Design the piece that joins the robot's telescope tube to the two cheeks carrying its wrist.

Datum: the tube's front end, on its axis; x back along the tube, z up. The tube is 60 mm outside, 52 inside. A cord holder with a 2 mm flange, 59.4 mm across, lies loose against its end. A 5 mm cable leaves it and turns out through a 13 mm hole in the right cheek at x −9.5, z 0.

The cheeks' inner faces are 114 mm apart. Each has M8 screws at (−10, −47), (−10, 34), (10, 34), (30, 34) and 6 mm dowels at (−10, −27), (20, 15). A half-shell grips the tube from below, x 0 to 40, with M8 screws from beneath at x 10 and 30, y ±40.

The wrist turns about an axis at x −178, z −47, and its rear end swings 154 mm round it. Its clutch slips at 340 N m; a load at the jaws, 525 mm ahead of that axis, then bends the joint with 340 × 723 / 525 = 468 N m at x 20. It must come off for service. One per robot, 20 a year.

To come off for service, the piece cannot be bonded. It forms the upper half of a clamp: a 60 mm seat over the last 40 mm of the tube, with everything below the axis cut away there for the half-shell. Four M8 threads, 19 mm deep, take its screws. Over 40 mm of seat, 468 N m pries with about 468 / 0.027 = 17.3 kN near one end, which puts about 10 kN on each of the two screws there. They must be of class 8.8 and tightened to 20 N m, which squeezes with about 14 kN each.

The seat runs 2 mm past the tube's end and stops at a 52 mm bore. The cord holder's flange is trapped in that step and needs no screws. The bore leaves room for the cable to turn into a 13 mm side hole, and a 3 mm wall closes the front.

Ahead of the tube the block keeps its full height of 102 mm for the lower cheek screws. It is milled from 6061; the dowel holes are reamed together with the cheeks.

The part in CadQuery (millimetres):

```python
"""Fork block. The origin lies on the wrist's axis, midway between the cheeks; the tube's front end is at x 178, z 47. x runs back, z up."""

import cadquery as cq


def grid(us, vs):
    return [(u, v) for u in us for v in vs]


def both(size, about=0):
    return (about - size, about + size)


DOWEL_D = 6
DOWEL_HOLE = 12
PITCH = {3: 0.5, 4: 0.7, 5: 0.8, 6: 1, 8: 1.25, 10: 1.5, 12: 1.75}
TUBE_Z = 37
INNER_D = 60
WRIST = (-1506, -10)
FORK_IN = 57
BLOCK_FRONT = 158
FORK_REAR = 218
FORK_TOP = 93
FORK_BOTTOM = -19
FORK_TUBE_Z = TUBE_Z - WRIST[1]
TUBE_SEAT = 178
CLAMP_BOLTS = grid((188, 208), both(40))
ANCHOR_FLANGE = 2
FORK_BOLTS = [(168, 0), *grid((168, 188, 208), (81,))]
FORK_DOWELS = [(168, 20), (198, 62)]
FORK_PORT = (168.5, FORK_TUBE_Z)


def tap(plane, points, d, depth):
    """Blind threads from the face, with the core hole running on under them."""
    threads = plane.pushPoints(points).circle(d / 2).extrude(depth)
    cores = plane.pushPoints(points).circle((d - PITCH[d]) / 2).extrude(depth + 2 * PITCH[d])
    return threads.union(cores)


def seat(d, face, to):
    """A fitting bore with its lead-in."""
    return (
        cq.Workplane("XZ", origin=(0, 0, FORK_TUBE_Z))
        .polyline([(to, 0), (to, d / 2), (face - 0.5, d / 2), (face, d / 2 + 0.5), (face, 0)])
        .close()
        .revolve(360, (0, 0, 0), (1, 0, 0))
    )


def pin_hole(d, depth):
    """Blind, with the drill's point under it."""
    return (
        cq.Workplane("XY")
        .polyline([(0, 0), (d / 2, 0), (d / 2, -depth), (0, -depth - 0.3 * d)])
        .close()
        .revolve(360, (0, 0, 0), (0, 1, 0))
    )


def make_fork_block():
    bottom, top = FORK_BOTTOM + 8, FORK_TOP - 2
    block = (
        cq.Workplane("XZ")
        .polyline([
            (BLOCK_FRONT, bottom),
            (TUBE_SEAT, bottom),
            (TUBE_SEAT, FORK_TUBE_Z),
            (FORK_REAR, FORK_TUBE_Z),
            (FORK_REAR, top),
            (BLOCK_FRONT, top),
        ])
        .close()
        .extrude(FORK_IN, both=True)
    )
    block = block.cut(seat(INNER_D, FORK_REAR, TUBE_SEAT - ANCHOR_FLANGE))

    bore = (
        cq.Workplane("YZ", origin=(BLOCK_FRONT + 3, 0, FORK_TUBE_Z))
        .circle(52 / 2)
        .extrude(TUBE_SEAT - BLOCK_FRONT - 3)
    )
    cheek = cq.Workplane("XZ", origin=(0, FORK_IN, 0))
    port = cheek.pushPoints([FORK_PORT]).circle(13 / 2).extrude(FORK_IN - 20)
    clamp_face = cq.Workplane("XY", origin=(0, 0, FORK_TUBE_Z))
    block = block.cut(bore).cut(port).cut(tap(clamp_face, CLAMP_BOLTS, 8, 19))

    cheek_holes = tap(cheek, FORK_BOLTS, 8, 19)
    for x, z in FORK_DOWELS:
        cheek_holes = cheek_holes.union(pin_hole(DOWEL_D, DOWEL_HOLE).translate((x, FORK_IN, z)))
    return block.cut(cheek_holes).cut(cheek_holes.mirror("XZ"))


result = make_fork_block()
```
